Design the end piece that joins a pneumatic leg to the pin of its universal joint. One sits at each end of six legs: 12 a year. Datum: the pin's centre, with the leg's axis running away from it.

- Pin: 14.97 mm, with 32.3 mm between head and clip.
- Eye on the pin: 18.2 mm wide over its bearing flanges, ball 30 mm across. Its 24 mm neck is flattened to 16.2 mm as far as 25 mm from the pin.
- The neck stands between 85° and 149° from the leg's axis, and must swing freely.
- Leg: M16 × 1.5 male thread, ending about 30 mm from the pin at the rod end and 35.5 mm at the other, locked by a jam nut.
- At the rod end, a turning part with a 29.5 mm opening surrounds the last 0.8 mm of this piece, whose end face lies 54 mm from the pin.
- Load: 1,571 N push, 1,319 N pull, reversing.

Stress hardly matters here: the pin presses on two 6.7 mm lugs with 1,571 / (2 × 15 × 6.7) = 7.8 MPa. Room to swing and thread length set the shape.

I mill it from 32 mm square C45 bar, which fits between the pin's head and clip, and zinc plate it. An 18.6 mm slot leaves 0.4 mm of play over the eye's flanges. It runs 29 mm past the pin, beyond the 15 mm radius of the ball. The neck could swing to 60° from the leg's axis, where it needs 16 / tan 60° + 12 / sin 60° = 23 mm of slot.

The nose ends 16 mm beyond the pin and has 5 mm bevels; it stays clear of the neck's wider part, which starts 25 mm out. Behind the slot, 25 mm of M16 × 1.5 thread takes the leg. The last 11 mm are turned down to 25 mm, so they pass inside the 29.5 mm opening. Both lugs are reamed in line at 15 mm.

CAD program (CadQuery, mm):

```python
"""Fork. The pin's axis is x; the thread points to +z."""

import cadquery as cq

FORK = 32  # square
FORK_NOSE, FORK_BODY, FORK_LENGTH = 16, 43, 54  # from the pin
FORK_NECK, FORK_BEVEL = 25, 5
FORK_SLOT, FORK_THROAT, FORK_ROOT = 18.6, 29, 2
PIN_HOLE = 15
LEAD_IN, SMALL_LEAD_IN = 0.5, 0.3
ROD_THREAD = 16

fork = (
    cq.Workplane("XY", origin=(0, 0, -FORK_NOSE))
    .box(FORK, FORK, FORK_NOSE + FORK_BODY, centered=(True, True, False))
    .faces("<Z")
    .edges("|X")
    .chamfer(FORK_BEVEL)
    .faces(">Z")
    .workplane(origin=(0, 0, 0))
    .circle(FORK_NECK / 2)
    .extrude(FORK_LENGTH - FORK_BODY)
    .faces(">Z")
    .edges()
    .chamfer(LEAD_IN)
)

slot = (
    cq.Workplane("XZ")
    .rect(FORK_SLOT, 2 * FORK_THROAT)
    .extrude(FORK, both=True)
    .edges("|Y")
    .fillet(FORK_ROOT)
)

result = (
    fork.cut(slot)
    .faces(">Z")
    .workplane(origin=(0, 0, 0))
    .cskHole(ROD_THREAD, ROD_THREAD + 2 * SMALL_LEAD_IN, 90, depth=FORK_LENGTH)
    .faces("<X")
    .workplane(origin=(0, 0, 0))
    .cskHole(PIN_HOLE, PIN_HOLE + 2 * LEAD_IN, 90)
)
```
